This half of a 17.5 mm wide circuit breaker's case carries the works, which are laid in from the split plane before a cover closes it; 500,000 are needed a year. Measured from the rail's middle (x up) and face (y forward), it holds 2 mm axles at (0, 58.5) and (-11, 43.5), copper bars 8 x 1.2 mm with their backs at y 19, their ends at x ±40.8 and a waist 5 mm wide and 1.2 mm long at x ±30.45, M5 screws with 9.2 mm flanges at x ±35.5, turned from the front, ceramic plates with 2.3 mm holes and steel sheets with 2.2 mm holes at (-18.2, 16) and (-10.5, 5.8), and a 12 mm wide sliding catch for a 35 mm rail with lips of 1 to 1.5 mm. It faces 230 V, arc gas, cable pull, 2.8 N m at each screw and the blow of the opening mechanism at (-2.7, 48.1), while neighbours lie flat against its side and its front passes a cover window 46 mm high.

Live parts and arc gas call for a flame-retardant insulator, and the volume pays for a mould: PA6-GF30 V0, pulled across the width. Walls are 1.3 mm, but 2.5 mm at the two ends and 0.9 mm where the funnels round the mouths cut into these, with 0.5 degrees of draft, and ribs and bosses stand on 0.65 mm radii. All mouths and screw holes open on the split, so no slide is needed.

Axle holes are 1.98 mm, for a press fit. They stop 0.75 mm short of the outside, which keeps the axles away from the neighbour. Tapered seats wedge the copper bars across their thickness, and the partitions grip their waists, so cable pull can't shift them. Two 2 mm pegs carry the ceramic plates and the steel sheets.

The opening blow lands on a hollow buffer with 1 mm walls, whose front is at y 48.1. Laps 4 mm high reach into the cover along the rail and under the nose, and sheaths 5 mm high surround the six rivet holes; both lengthen the creepage path through the split. The ends of the handle's slot are its stops.

The part in build123d (millimetres):

```python
"""Base."""

from math import radians, tan
from build123d import *

X, Y, Z = Vector(1, 0, 0), Vector(0, 1, 0), Vector(0, 0, 1)
STAND, HANG = ((Align.CENTER, Align.CENTER, end) for end in (Align.MIN, Align.MAX))
DRAFT = 0.5
PLAY = 0.1
TIGHT = 0.02


def polar(radius, angle):
    return X.rotate(Axis.Z, angle) * radius


END, SIDE, WALL = 44, 8.75, 1.3  # half the height, half the width
SHOULDER, FRONT, NOSE, STEP = 44, 60, 22.5, -15.8  # nose to DIN 43880
RAIL, HOOK, BACK = 17.75, 15.9, -5  # foot for a TH35 rail to EN 60715
LIP_THIN, LIP_THICK = 0.9, 1.6  # hook and slide taper between these, and wedge lips of 1 and of 1.5
END_WALL, ROOF, PARTITION = 41.5, 39, 29.8  # terminal shafts
LAP_T, LAP_H = 1.2, 4
FOOT_R, CORNER_R = WALL / 2, 0.8  # where walls, ribs and bosses stand on a shell's floor, and in the room's corners
FLOOR, NOSE_WALL, EAVE = SIDE - WALL, NOSE - WALL, SHOULDER - 2.5
CASE = [(-35, BACK, 0.5), (-RAIL, BACK), (-RAIL, 0), (RAIL, 0), (RAIL, -LIP_THIN), (RAIL - 0.45, -LIP_THICK), (HOOK, -LIP_THICK - PLAY), (HOOK, -2.5), (18, BACK), (38, BACK, 1),
        (END, 4, 1), (END, EAVE), (END - 0.3, EAVE), (END - 0.3, SHOULDER, 2), (NOSE, SHOULDER, 0.4), (NOSE, FRONT, 0.8),
        (STEP, FRONT), (STEP, FRONT - 0.5), (-NOSE, FRONT - 0.8, 0.8), (-NOSE, SHOULDER, 0.4),
        (0.3 - END, SHOULDER, 2), (0.3 - END, EAVE), (-END, EAVE), (-END, 4, 1), (-37, -1), (-35, -1)]
ROOM = [(-END_WALL, 3.5, CORNER_R), (-17, 3.5), (-17, WALL), (RAIL + WALL, WALL, 0.5), (RAIL + WALL, BACK + WALL, 0.6), (37.3, BACK + WALL, CORNER_R),
        (END_WALL, 2.6, 0.6), (END_WALL, ROOF), (PARTITION + 0.3, ROOF), (PARTITION - 0.3, SHOULDER - WALL, CORNER_R), (NOSE_WALL, SHOULDER - WALL, 0.6),
        (NOSE_WALL, FRONT - WALL), (STEP + 1, FRONT - WALL), (-NOSE_WALL, FRONT - 2.1, CORNER_R), (-NOSE_WALL, SHOULDER - WALL, 0.6),
        (0.3 - PARTITION, SHOULDER - WALL), (-PARTITION - 0.3, ROOF), (-END_WALL, ROOF)]
BUMP_R, BUMP_BLEND, SLOT_HALF = 6, 2.5, 5.35
WINDOW, WINDOW_W = (-12, -9), 5.2
PANE_Y = FRONT - WALL - 1.05
POST_AT = (-2, 25.8)  # this rivet's boss also backs the fixed contact
RIVETS = [(-27.3, 41.1), (19.3, 56.8), POST_AT, (24.8, 13), (35.5, 2.2), (-35.5, 2.2)]
SINK_D = 4
SINK = 0.7
SHEATH_R, SHEATH_H, SOCKET_WALL, RIVET_HOLE = 2.1, 5, 0.75, 2.8
SOCKETS = [(at, SHEATH_R + play) for places, play in ((RIVETS[:3], PLAY), (RIVETS[3:], 2 * PLAY)) for at in places]
AXLE_D, AXLE_L, BOSS_R, BOSS_TOP = 2, 16, 2.2, 5.4
HANDLE_AT, SWING = Vector(0, 58.5), 80
HUB_R = 4.8
GRIP_R = 2.3
GRIP_FROM = 6.8
GRIP_AT = 8.8
FLANK = [Vector(3.2, 3.5), Vector(GRIP_R, GRIP_FROM)]
HANDLE_POST = Vector(7.5, -2)
POST_R = 1
PARK_AT, PARK_R = polar(5.4, 291), 0.7  # holds the handle spring wound until the handle's peg picks its leg up
PIVOT = Vector(-11, 43.5)  # the main axle
GAP_HALF = 0.9
FLAG_LOW = -5.3
CARRIER_STOP = 4.6
SEAT = Vector(-0.6, 4.8)
STRIP_W = 6
HORN_T = 1.2
HORN_TOP = 30
HORN_Y = 22.2
SPRING_X, SPRING_Y = LAP_T - PLAY / 2 - NOSE_WALL, PIVOT.Y + SEAT.Y
WIRE_D = 2.5
COIL_R = 5.3
COIL_Y = HORN_TOP + COIL_R + WIRE_D / 2
YOKE_T = 1.2
YOKE_W = 11
YOKE_LEGS = (-1.4, 19)
YOKE_Y = 44.2
CORE_AT = YOKE_LEGS[0] + YOKE_T / 2
TUBE_L = 24.7
NECK_D = 2.9
SCREW_X, ACCESS_D, MOUTH_HALF, NOTCH_HALF, RECESS, RECESS_FROM, RECESS_TO = 35.5, 7.8, 4.1, 1.6, 1.6, 6, 26.5
NOTCH_FROM, NOTCH_TO, PROBE_Y, FUNNELS = 7.8, 29.6, 32.6, [(END, RECESS_FROM), (-END, 0)]
CLAMP_Y = 19
OPENING = 8
COMB_GAP = 1.85
COMB_HALF = 2.7
TERMINAL_T = 1.2
TERMINAL_W = 8
BAR_END = 40.8
KEY_W = 5
LEAD_IN = 0.15
FLANGE_D = 9.2
FLANGE_H = 2.2
COMB_Y = CLAMP_Y + TERMINAL_T
ROOT_X = -24.5
CAGE_T = 2
CAGE_L = 8
CAGE_HALF = 5.5
CAGE_Y = CLAMP_Y - OPENING
SET_L = 5
SET_Y = 6.8
SET_HOLE = 2.7
NUT_AF = 5
NUT_H = 2
SET_X, RESIN_L = ROOT_X - TERMINAL_T - SET_L, 2
SLIDE_W = NECK_D
FINGER_LOW = 1.6
GUIDES = [(-22.4, 33.6, -21.1, 39.5, FINGER_LOW - 0.3), (-4.1, 31, -2.8, 45.2, -NECK_D / 2 - 0.3)]
RUNNER_T = 1
RUNNER_Y = 3
CHUTE_AT = Vector(-1, 12.5)
PLATE_L = 19
MAGNET_AT = (-16.2, 9.6)
MAGNET_L = 10
POLE_T = 1.5
STACK_PLAY = 0.3
PADS = [MAGNET_AT, (-12, 25), (-6.5, 13)]
PEG_D, PEGS = 2, [(-18.2, 16), (-10.5, 5.8)]  # pegs of the base, behind the runner, carry both shields and both pole sheets
CLIP_HALF = 6
CLIP_BACK = -3.4
CLIP_HEEL = -19.2
CLIP_TRAVEL = 2.8
LUG = (-20.6, -19)
LUG_TOP = 2
CLIP_SEAT = -30.6
CLIP_SPRING = (0.4, 3, 11, 12.6, LUG[0] - CLIP_SEAT)
LAP_Y, LAP_X, LAP_UNDER = WALL + LAP_T, NOSE_WALL - LAP_T, SHOULDER - WALL - LAP_T
LAPS = [[(-17.5, 1), (RAIL + 1, 1), (RAIL + 1, BACK + 2), (RAIL + LAP_Y, BACK + 2), (RAIL + LAP_Y, LAP_Y), (-17.5, LAP_Y)],
        *[[(way * x, y) for x, y in ((LAP_X, LAP_UNDER), (reach, LAP_UNDER), (reach, SHOULDER - 1), (NOSE - 1, SHOULDER - 1), (NOSE - 1, top), (LAP_X, top))[::way]]
          for way, reach, top in ((1, 26, 50), (-1, 23.4, 56))]]
SHAFT_Y, LEDGE_Y, NUT_TO, NUT_Y = 2.3, CAGE_Y - CAGE_T, NUT_H + PLAY - PARTITION, NUT_AF / 2 + 0.05
RIBS = [(RIVETS[0][0], LAP_UNDER, -NOSE, SHOULDER - 1, LAP_H + 0.2), (RAIL + 1, BACK + 1, RAIL + LAP_Y, 0, LAP_H + 0.2),  # lead the laps' ledges on to a boss and to the back
        (-2.3, 2, CHUTE_AT.X - PLAY, 19, MAGNET_L / 2 + 0.2), (CHUTE_AT.X + PLATE_L + PLAY, 2, 19.3, 23.5, 2),  # before and behind the plates
        (5, 2, 18.5, 3.4, 4.2), (5, 21.6, 18.5, 23.5, 4.2),  # round the cheeks
        (POST_AT[0], 23, 23.6, 24, 0), (22.6, CLAMP_Y - 1.2, 23.6, 24, 0), (22.6, CLAMP_Y - 1.2, PARTITION + 0.5, CLAMP_Y - 0.2, 0),  # the chute's roof
        (PARTITION, SHAFT_Y, END_WALL + 0.5, SHAFT_Y + 1.2, 0),  # keeps the arc's gas from the upper terminal
        *[(x, YOKE_Y - 1.7, x + 1.2, YOKE_Y + 2, 3.8) for x in (2, 10)],  # yoke seats
        (CORE_AT + TUBE_L + PLAY, 32, CORE_AT + TUBE_L + PLAY + WALL, 40, 0),  # behind the coil tube
        *[(-PARTITION - 0.5, y0, NUT_TO + 1, y1, top) for y0, y1, top in ((3, SET_Y - NUT_Y, 0), (SET_Y - 0.5, SET_Y + 0.5, 3), (SET_Y + NUT_Y, SET_Y + NUT_Y + 1, 0))],
        (NUT_TO, 3, NUT_TO + 1, SET_Y + NUT_Y + 1, 0), (SET_X - RESIN_L, 3, -PARTITION - 0.5, LEDGE_Y, 0),  # pocket for the calibration nut; well for its seal
        (-SCREW_X, 3, SET_X, 5, 0),  # ties the well to the rivet's boss
        (-NOSE_WALL - 0.5, SPRING_Y - 0.6, -17.5, SPRING_Y + 0.6, 2.5)]  # beside the contact spring
SHAFT_RIBS = [(PARTITION, SHAFT_Y, PARTITION + WALL, SHOULDER - 1, 0),  # partition
              (PARTITION + 0.5, LEDGE_Y - 1.2, SCREW_X + 2.5, LEDGE_Y, 1.8),  # the open cage rests here
              *[(SCREW_X + x, LEDGE_Y - 0.5, SCREW_X + x + 1, 34.5, CAGE_HALF + CAGE_T / 2 + 0.15) for x in (-3, 1.5)],  # cage guides
              (SCREW_X + CAGE_L / 2 + 0.2, CLAMP_Y - 1, END_WALL + 0.5, COMB_Y + COMB_GAP, COMB_HALF),  # carries the bar's end
              *[(SCREW_X + CAGE_L / 2 + 0.2, y, END_WALL + 0.5, y + 2, MOUTH_HALF + 0.2) for y in (24, 28, 32)]]  # take the screw's torque and the cable's pull
CUTS = [*[(*corners, CLIP_HALF + 0.15) for corners in ((-38, CLIP_BACK - 0.15, -17, PLAY - LIP_THIN), (CLIP_SEAT, -2, LUG[1], LUG_TOP + 0.3),
                                                       (CLIP_HEEL - CLIP_TRAVEL - 0.3, BACK - 1, -17, -2))],  # rail slide
        (37, -2.6, END, -1.2, 5), (39.5, 0.2, END, 1.6, 5),  # arc vents
        (-END, SET_Y - NOTCH_HALF, PLAY - END_WALL, NOTCH_FROM + 1, NOTCH_HALF),  # way to the calibration screw while the cage is drawn up
        *[(x0, y - thick / 2 - PLAY, x1, y + thick / 2 + PLAY, wide / 2 + PLAY) for x0, x1, y, thick, wide in (
            (0, 12, YOKE_Y, YOKE_T, YOKE_W), (17, 20, HORN_Y, HORN_T, STRIP_W), (17, 20, RUNNER_Y - PLAY, RUNNER_T + 2 * PLAY, STRIP_W))]]  # notches for the strips
SHAFT_CUTS = [*[(END_WALL - PLAY, y0, END, y1, half) for y0, y1, half in (
                  (CAGE_Y + 0.3, CLAMP_Y - 0.3, MOUTH_HALF), (COMB_Y, COMB_Y + COMB_GAP + PLAY, COMB_HALF),  # mouths for cable and comb
                  (NOTCH_FROM, NOTCH_TO, NOTCH_HALF), (PROBE_Y - 0.8, PROBE_Y + 0.7, NOTCH_HALF))],  # notch, and slot for a test probe
              (SCREW_X + ACCESS_D / 2 + WALL, ROOF - 1, END - 1.7, SHOULDER - 1.7, FLOOR)]  # cores the corner
SEATS = [(PARTITION - 1, PARTITION + 2, 0, KEY_W / 2), (SCREW_X, BAR_END + LEAD_IN, COMB_HALF, TERMINAL_W / 2)]


def outline(points):
    """A face from corners, rounded where they have a radius."""
    with BuildSketch() as sketch:
        Polygon(*[tuple(p)[:2] for p in points], align=None)
        for x, y, radius in (p for p in points if isinstance(p, tuple) and len(p) == 3):
            fillet(sketch.vertices().sort_by_distance((x, y))[0], radius)
    return sketch.face()


def rect(x0, y0, x1, y1):
    return Face.make_rect(abs(x1 - x0), abs(y1 - y0)).moved(Pos((x0 + x1) / 2, (y0 + y1) / 2))


def disc(at, radius):
    return Face(Wire.make_circle(radius)).moved(Pos(at))


def drafted(face, root, tip, draft=DRAFT):
    """A moulded feature: the face at the height root, narrowing toward the height tip."""
    solid = Solid.extrude_taper(face if face.normal_at().Z > 0 else -face, Z * abs(tip - root), draft)
    return (solid if tip > root else solid.mirror(Plane.XY)).moved(Pos(Z * root))


def rod(at, diameter, low, high):
    return Solid.make_cylinder(diameter / 2, high - low, Plane(Vector(at) + Z * low))


def boss(at, radius, top):
    """A drafted post on a shell's floor, which ends at the height top."""
    height = FLOOR - top
    return Solid.make_cone(radius, radius - height * tan(radians(DRAFT)), height, Plane(Vector(at) + Z * FLOOR, x_dir=Y, z_dir=-Z))


def case_face():
    with BuildSketch() as sketch:
        add([outline(CASE), disc(HANDLE_AT, BUMP_R)])
        fillet([v for v in sketch.vertices() if abs(v.Y - FRONT) < 0.01 and abs(v.X) < BUMP_R], BUMP_BLEND)
    return sketch.face()


def both_ends(boxes):
    return [(way * x0, y0, way * x1, y1, z) for x0, y0, x1, y1, z in boxes for way in (1, -1)]


def side_hollows():
    """The rivets' sinks, and a pocket that cores the wall round each screw's hole"""
    pocket = (SCREW_X - ACCESS_D / 2, ROOF + WALL, SCREW_X + ACCESS_D / 2, SHOULDER - WALL, ACCESS_D / 2 + WALL)
    return [*[rod(at, SINK_D, SIDE - SINK, SIDE) for at in RIVETS], *[drafted(rect(*corners), SIDE, low) for *corners, low in both_ends([pocket])]]


def handle_slot():
    on, off = ([HANDLE_AT + Vector(way * p.X, p.Y).rotate(Axis.Z, -way * SWING / 2) for p in FLANK[::way]] for way in (1, -1))
    return outline([*on, HANDLE_AT + Y * GRIP_AT, *off])


def window():
    return rect(WINDOW[0], FRONT - 2, WINDOW[1], FRONT + 1)


def funnel(start):
    return outline([(start, 0), (start + PLAY, MOUTH_HALF), (RECESS_TO - 1, MOUTH_HALF), (RECESS_TO + 2, NOTCH_HALF), (RECESS_TO + 2, 0)])


def lap_faces():
    return [(outline(lap) & outline(ROOM)).face() for lap in LAPS]


def shell(lap_top, *own):
    """A half of the case, from the seam toward +Z. lap_top: where the ledges under the laps end; own: walls and pegs that only this half has."""
    bosses = [*[(at, radius + SOCKET_WALL, 0) for at, radius in SOCKETS], (HANDLE_AT, BOSS_R, BOSS_TOP), (PIVOT, BOSS_R, BOSS_TOP),
              *[(at, 1.4, (MAGNET_L + STACK_PLAY) / 2 + POLE_T) for at in PADS]]
    with BuildPart() as chambers:
        add([drafted(face, 0, FLOOR) for face in (outline(ROOM), disc(HANDLE_AT, BUMP_R - WALL))])
        add([drafted(outline(lap), FLOOR, lap_top) for lap in LAPS], mode=Mode.SUBTRACT)
        add([drafted(rect(*corners), FLOOR, top) for *corners, top in RIBS + both_ends(SHAFT_RIBS)], mode=Mode.SUBTRACT)
        add([*own, *[boss(*sizes) for sizes in bosses]], mode=Mode.SUBTRACT)
        fillet(chambers.edges().group_by(Axis.Z)[-1], FOOT_R)
    with BuildPart() as part:
        add([drafted(case_face(), 0, SIDE), *own])
        add(chambers.part, mode=Mode.SUBTRACT)
        add([drafted(rect(*corners), 0, depth) for *corners, depth in CUTS + both_ends(SHAFT_CUTS)], mode=Mode.SUBTRACT)
        for x0, x1, low, high in SEATS:
            with BuildSketch(*[Plane.YZ.offset(x) for x in (x0, -x1)]):
                add(outline([(CLAMP_Y - LEAD_IN, low), (COMB_Y + LEAD_IN, low), (COMB_Y - TIGHT, high + 0.05), (CLAMP_Y + TIGHT, high + 0.05)]))
            extrude(amount=x1 - x0, mode=Mode.SUBTRACT)
        # The handle's slot, whose ends are its stops
        add([drafted(face, 0, SLOT_HALF) for face in (handle_slot(), disc(HANDLE_AT, HUB_R + 0.2))], mode=Mode.SUBTRACT)
        # The rail slide's stop and its spring's guide
        add([drafted(rect(x - 1.2, PLAY - LIP_THIN, x, LUG_TOP + 0.6), CLIP_HALF + 0.15, CLIP_SPRING[1] / 2 + 0.2) for x in (LUG[0] - CLIP_TRAVEL, CLIP_SEAT + 3.6)])
        # Funnels; the lower one runs out at the back and leads a screwdriver to the rail slide's eye
        for x, start in FUNNELS:
            with BuildSketch(Plane.YZ.offset(x)):
                add(funnel(start))
            extrude(amount=RECESS, both=True, mode=Mode.SUBTRACT)
        with Locations(*[Plane((way * SCREW_X, ROOF), z_dir=Y) for way in (1, -1)]):
            Cylinder(ACCESS_D / 2, SHOULDER - ROOF, align=STAND, mode=Mode.SUBTRACT)
            Cylinder(FLANGE_D / 2 + 0.15, FLANGE_H + COMB_GAP + 0.3, align=HANG, mode=Mode.SUBTRACT)
        with Locations(Plane((SET_X - RESIN_L, SET_Y), z_dir=X)):
            Cylinder(SET_HOLE / 2, RESIN_L + SET_L, align=STAND, mode=Mode.SUBTRACT)
        add(side_hollows(), mode=Mode.SUBTRACT)
    return part.part


def pane_ledge(root, tip):
    return drafted(rect(WINDOW[0] - 1.5, PANE_Y - 1.1, WINDOW[1] - 1.5, PANE_Y - 0.05), root, tip)


buffer = rect(GUIDES[1][0], YOKE_Y + YOKE_T / 2 + PLAY, 3.2, PIVOT.Y + CARRIER_STOP)
slot, top = SLIDE_W / 2 + 0.2, FLOOR - 0.25
own = [drafted(rect(SPRING_X - 0.5, SPRING_Y - 3.5, SPRING_X + 2, SPRING_Y - 2.3), FLOOR, 0),  # seats the contact spring
       drafted(buffer, FLOOR, GAP_HALF + PLAY),  # takes the opening carrier's blow
       *[drafted(rect(*corners), FLOOR, -top) for *corners, low in GUIDES], *[boss(at, PEG_D / 2, -top) for at in PEGS]]
with BuildPart() as part:
    add(shell(0, *own).mirror(Plane.XY))
    add([drafted(offset(face, -PLAY, mode=Mode.PRIVATE).face(), 0, LAP_H) for face in lap_faces()])
    add([drafted(disc(at, SHEATH_R), 0, SHEATH_H) for at in RIVETS])  # sheaths lengthen the creepage to the rivets
    add(drafted(offset(buffer, -1, mode=Mode.PRIVATE).face(), -GAP_HALF, -FLOOR), mode=Mode.SUBTRACT)
    add([drafted(rect(x0 - 0.2, COIL_Y - slot, x1 + 0.2, COIL_Y + slot), top, low) for x0, _, x1, _, low in GUIDES], mode=Mode.SUBTRACT)
    add([drafted(disc(HANDLE_AT + at, radius), -FLOOR, high - BOSS_TOP) for at, radius, high in ((HANDLE_POST, POST_R, 1), (PARK_AT, PARK_R, -0.7))])
    add(drafted(window(), 0, -WINDOW_W), mode=Mode.SUBTRACT)
    add(pane_ledge(-FLOOR, FLAG_LOW - 0.3))
    add([rod(at, AXLE_D - TIGHT, -AXLE_L / 2, 0) for at in (HANDLE_AT, PIVOT)], mode=Mode.SUBTRACT)  # the axles are pressed in, and stand upright under the springs
    add([drafted(disc(at, RIVET_HOLE / 2), SHEATH_H, -SIDE) for at in RIVETS], mode=Mode.SUBTRACT)

result = part.part
```
